- Holds a microswitch upright in a housing.
- Datum: top centre of the rear of two bosses; x forward, y toward the switch, z up; mm.
- Bosses: 9 across, tapped M4, at x 0 and 19.
- Switch: bolted sideways by two M4 screws at x −2.7 and 22.7, z 34, with a 0.5 insulating sheet between. The supporting face is at y 10.5; everything beyond it is taken.
- The switch screws reach 3.1 past the sheet and have to be driven from the switch's side, with no nut to hold.
- Live terminals start at z 42, about 5 beyond the face.
- Housing wall at y −12.5; a corner post fills the corner beyond x −6.7, y −6.7.
- The boss screws are driven from above with the switch already fitted.
- Switch lever force: 3 N upward.
- Dry; 30,000 a year.

Two flat faces at right angles make this an angle of strip steel. DC01, 2 mm thick, is pierced, tapped, bent and cut off in a progressive die, then zinc plated.

The foot turns away from the switch, so both boss screws are in the open and a driver reaches them from above. It ends 6 mm short of the housing wall, and its rounded corner clears the post. The switch holes are tapped M4 in the strip itself, so that no nut has to be held behind it. Two millimetres gives nearly three threads, enough for a switch that pushes with 3 N.

The upright stops at z 40.5, below the live terminals, and still leaves 4.5 mm of metal above the threads. A length of 36 mm spans the switch holes with 3.3 mm of metal beyond each. The bend's inner radius equals the thickness, and the free corners are rounded to 3 mm.

CAD program (FreeCAD, mm):

```python
"""Bracket. The brief's datum lies at (28.5, -23.5, 11.5) here; the axes point the same way."""

import FreeCAD as App
import Part
from FreeCAD import Vector

CLEAR = {3: 3.4, 4: 4.5, 5: 5.5}  # clearance holes for screws
DECK = 8
BRACKET_SCREWS = [(28.5, -23.5), (47.5, -23.5)]
BOSS_TOP = DECK + 3.5
SWITCH_HOLES = 25.4
BRACKET_T, BRACKET_L, BRACKET_FOOT, BRACKET_CORNER = 2, 36, 17, 3
SWITCH_X, SWITCH_Z, BRACKET_Y = 38.5, 45.5, -13
BRACKET_TOP = SWITCH_Z + 6.5
SWITCH_SCREWS = [(SWITCH_X + s * SWITCH_HOLES / 2, SWITCH_Z) for s in (-1, 1)]


def edge_at(shape, point):
    return min(shape.Edges, key=lambda e: e.CenterOfMass.distanceToPoint(point))


x0, x1 = SWITCH_X - BRACKET_L / 2, SWITCH_X + BRACKET_L / 2
y, z = BRACKET_Y - BRACKET_T, BOSS_TOP + BRACKET_T  # inner faces of the bend
profile = Part.makePolygon([
    Vector(x0, BRACKET_Y - BRACKET_FOOT, BOSS_TOP),
    Vector(x0, BRACKET_Y, BOSS_TOP),
    Vector(x0, BRACKET_Y, BRACKET_TOP),
    Vector(x0, y, BRACKET_TOP),
    Vector(x0, y, z),
    Vector(x0, BRACKET_Y - BRACKET_FOOT, z),
    Vector(x0, BRACKET_Y - BRACKET_FOOT, BOSS_TOP),
])
bracket = Part.Face(profile).extrude(Vector(BRACKET_L, 0, 0))
bracket = bracket.makeFillet(BRACKET_T, [edge_at(bracket, Vector(SWITCH_X, y, z))])
bracket = bracket.makeFillet(2 * BRACKET_T, [edge_at(bracket, Vector(SWITCH_X, BRACKET_Y, BOSS_TOP))])

corners = []
for x in (x0, x1):
    corners.append(edge_at(bracket, Vector(x, BRACKET_Y - BRACKET_FOOT, BOSS_TOP + BRACKET_T / 2)))
    corners.append(edge_at(bracket, Vector(x, BRACKET_Y - BRACKET_T / 2, BRACKET_TOP)))
bracket = bracket.makeFillet(BRACKET_CORNER, corners)

screw_holes = [
    Part.makeCylinder(CLEAR[4] / 2, BRACKET_T, Vector(hx, hy, BOSS_TOP))
    for hx, hy in BRACKET_SCREWS
]
switch_holes = [
    Part.makeCylinder(2, BRACKET_T, Vector(hx, BRACKET_Y, hz), Vector(0, -1, 0))  # tapped M4
    for hx, hz in SWITCH_SCREWS
]

result = bracket.cut(screw_holes + switch_holes)
Part.show(result)
```
